This piece closes the top of an upright pressure tank that holds detergent solution under air. Heights are from the shell's top edge, distances from the tank's axis.

- Shell: stainless 304, 430 mm outside, 2 mm wall; the joint is pressure-tight.
- Filler neck on the axis: 46 mm spigot, 54 mm shoulder, seated 136 mm up.
- Three radial sockets with 21 mm spigots, 25 mm up, flush with the shell's diameter: seen from above, at 30° anticlockwise from the rear, and at 22° and 49° clockwise.
- Two sockets on the rear centre line, square to the surface: a 21 mm spigot 67 mm out, leaning 9°, and a 31.5 mm spigot 133 mm out, leaning 18°.
- A rating plate curved to 430 mm radius lies between 110 and 180 mm out.
- Pressure 8 bar; one water test at 12 bar.
- Neutral and mildly alkaline cleaners.
- 1,500 a year.

The leaning sockets and the rating plate both call for a crown of 430 mm radius. At 3 mm thick it carries 0.8 x 430 / (2 x 3) = 57 MPa at 8 bar. Stainless 304 matches the shell for welding.

I have it spun and trimmed. The roller needs a centre hole, which then takes the neck, and outside radii of two walls or more, so the steps have 6 to 15 mm. A 53 mm knuckle leads from the crown to a straight band, tall enough for the three radial sockets to sit on a plain cylinder.

Below the band the wall slopes inward to a 6 mm lip with 0.6 mm of play all round in the shell. The shell's edge rides on the slope and centres itself, leaving a groove for the weld. Inside, the lip is 5 mm narrower than the band and would trap a solid former, so it is rolled in last, with the former out. Spigot holes have 0.5 mm of play.

The steps bend more than the crown does. I estimate 157 MPa there at 8 bar, so the water test may just yield their inner skin. That needs testing.

CAD program (OpenSCAD, mm):

```openscad
/*
Top head, drawn upside down: z runs down from 47 mm above the shell's top edge, y to the rear.

The ports are first placed on the standing tank, with heights above the floor.
*/

$fn = 96;
HEAD_FN = 180;  // round the large head
FACET_SAG = 0.03;  // along the head's section
EPS = 0.1;

TANK_R = 215;
SHELL_L = 473;
BOTTOM_Z = 151;
CROWN_R = 430;
CROWN_EDGE = 182;
DISH = 90;
KNUCKLE_R = 53;
KNUCKLE_X = 160;
KNUCKLE_FROM = -58;
KNUCKLE_ARC = 57;
BAND_TO = 43;
SEAM = 4;
// the steps at crown and band have radii of two walls or more, for the roller
BAND_FROM = 3;
HOLLOW_R = 6;
PROUD_R = 9;
BROW_R = 15;
HEAD_T = 3;  // at most 157 MPa in step and knuckle under 8 bar, three quarters of the proof stress of soft 304
// each head's lip enters the shell
WALL = 2;
LIP = 6;
LIP_PLAY = 0.6;
HOLE_PLAY = 0.5;  // round welded spigots
SHELL_Z = BOTTOM_Z + BAND_TO + SEAM;
TOP_Z = SHELL_Z + SHELL_L + SEAM + BAND_TO;
NECK_SPIGOT = 46;
SPIGOT_L = 4;
// round the wall, from +y toward +x
AIR = -30;
VENT = 49;
GAUGE = 22;
// down the crown, behind the neck
SAFETY = 9;
OUTLET = 18;
PORT_DROP = 22;
SOCKET_SPIGOT = 21;
PORT_Z = TOP_Z - PORT_DROP;
PORT_HOLE = SOCKET_SPIGOT + HOLE_PLAY;
MIXER_SPIGOT = 31.5;
MIXER_HOLE = MIXER_SPIGOT + HOLE_PLAY;


// A round cutter from z0 up to z1.
module bore(d, z0, z1) {
    translate([0, 0, z0]) cylinder(d = d, h = z1 - z0);
}

// How far a crown has fallen away from its apex at the radius r.
function sag(r) = CROWN_R - sqrt(pow(CROWN_R, 2) - pow(r, 2));

// A place on the tank's wall: z points out of it, x down.
module port(angle, z) {
    rotate([0, 0, -angle])
        translate([0, TANK_R, z])
            rotate([-90, 0, 0])
                rotate([0, 0, 90])
                    children();
}

// The rim of a hole in the top head's crown: z points out of it.
module crown_port(angle, hole) {
    translate([0, 0, TOP_Z + DISH - CROWN_R])
        rotate([-angle, 0, 0])
            translate([0, 0, CROWN_R - sag(hole / 2)])
                children();
}

// From the standing tank to the head's own frame.
module at_top() {
    translate([0, 0, TOP_Z]) rotate([0, 180, 0]) children();
}

module top_holes() {
    for (angle = [AIR, VENT, GAUGE])
        port(angle, PORT_Z) bore(PORT_HOLE, -SPIGOT_L, WALL);
    crown_port(SAFETY, PORT_HOLE) bore(PORT_HOLE, -SPIGOT_L, WALL);
    crown_port(OUTLET, MIXER_HOLE) bore(MIXER_HOLE, -SPIGOT_L, WALL);
}

// A point on the knuckle's arc.
function knuckle(angle) = [KNUCKLE_X + KNUCKLE_R * cos(angle), KNUCKLE_R * sin(angle)];

// The outline runs from the crown's apex to the lip, with the metal on its left.
// Headings are in degrees from +x; a radius is negative where the outline is hollow.

function heading(a, b) = atan2(b[1] - a[1], b[0] - a[0]);

// An arc about c from one heading to another, moved into the metal by inset.
function bend(c, r, from, to, inset) =
    let (steps = ceil(abs(to - from) / (2 * acos(1 - FACET_SAG / abs(r)))))
    [for (i = [0 : steps])
        let (h = from + (to - from) * i / steps)
        c + (r - inset) * [sin(h), -cos(h)]];

// Centre of a fillet at the corner p between two straight lines.
function line_fillet(p, r, from, to) =
    let (h = (from + to) / 2)
    p + r / cos((to - from) / 2) * [-sin(h), cos(h)];

// Centre of a fillet where the line through p enters (way -1) or leaves (way 1) the circle about c.
function arc_fillet(c, circle_r, p, h, r, way) =
    let (
        along = [cos(h), sin(h)],
        across = [-sin(h), cos(h)],
        off = (p - c) * across + r
    )
    c + off * across + way * sqrt(pow(circle_r - r, 2) - pow(off, 2)) * along;

// Half of a head's outside: crown, knuckle, band and lip, with a step between each two.
module head_section(inset = 0, over = 0) {
    // the shell centres itself on the slope
    lip_r = TANK_R - WALL - LIP_PLAY;
    lip = BAND_TO + SEAM * (1 + LIP_PLAY / WALL);
    corners = [
        [CROWN_EDGE, sag(CROWN_EDGE) - DISH],
        knuckle(KNUCKLE_FROM),
        knuckle(KNUCKLE_FROM + KNUCKLE_ARC),
        [TANK_R, BAND_FROM],
        [TANK_R, BAND_TO],
        [lip_r, lip]
    ];

    crown_c = [0, CROWN_R - DISH];
    knuckle_c = [KNUCKLE_X, 0];
    brow_h = heading(corners[0], corners[1]);
    band_h = heading(corners[2], corners[3]);
    lip_h = heading(corners[4], corners[5]);

    brow = arc_fillet(crown_c, CROWN_R, corners[0], brow_h, BROW_R, -1);
    hollow_1 = arc_fillet(knuckle_c, KNUCKLE_R, corners[1], brow_h, -HOLLOW_R, -1);
    hollow_2 = arc_fillet(knuckle_c, KNUCKLE_R, corners[2], band_h, -HOLLOW_R, 1);

    crown_to = heading(crown_c, brow) + 90;
    knuckle_from = heading(knuckle_c, hollow_1) + 90;
    knuckle_to = heading(knuckle_c, hollow_2) + 90;

    polygon(concat(
        bend(crown_c, CROWN_R, 0, crown_to, inset),
        bend(brow, BROW_R, crown_to, brow_h, inset),
        bend(hollow_1, -HOLLOW_R, brow_h, knuckle_from, inset),
        bend(knuckle_c, KNUCKLE_R, knuckle_from, knuckle_to, inset),
        bend(hollow_2, -HOLLOW_R, knuckle_to, band_h, inset),
        bend(line_fillet(corners[3], PROUD_R, band_h, 90), PROUD_R, band_h, 90, inset),
        bend(line_fillet(corners[4], PROUD_R, 90, lip_h), PROUD_R, 90, lip_h, inset),
        bend(line_fillet(corners[5], -HOLLOW_R, lip_h, 90), -HOLLOW_R, lip_h, 90, inset),
        [[lip_r - inset, lip + LIP + over], [0, lip + LIP + over]]
    ));
}

module dished_head(spigot) {
    difference() {
        rotate_extrude($fn = HEAD_FN)
            difference() {
                head_section();
                head_section(inset = HEAD_T, over = EPS);
            }
        bore(spigot + HOLE_PLAY, -2 * DISH, 0);
    }
}

module top_head() {
    difference() {
        dished_head(NECK_SPIGOT);
        at_top() top_holes();
    }
}

top_head();
```
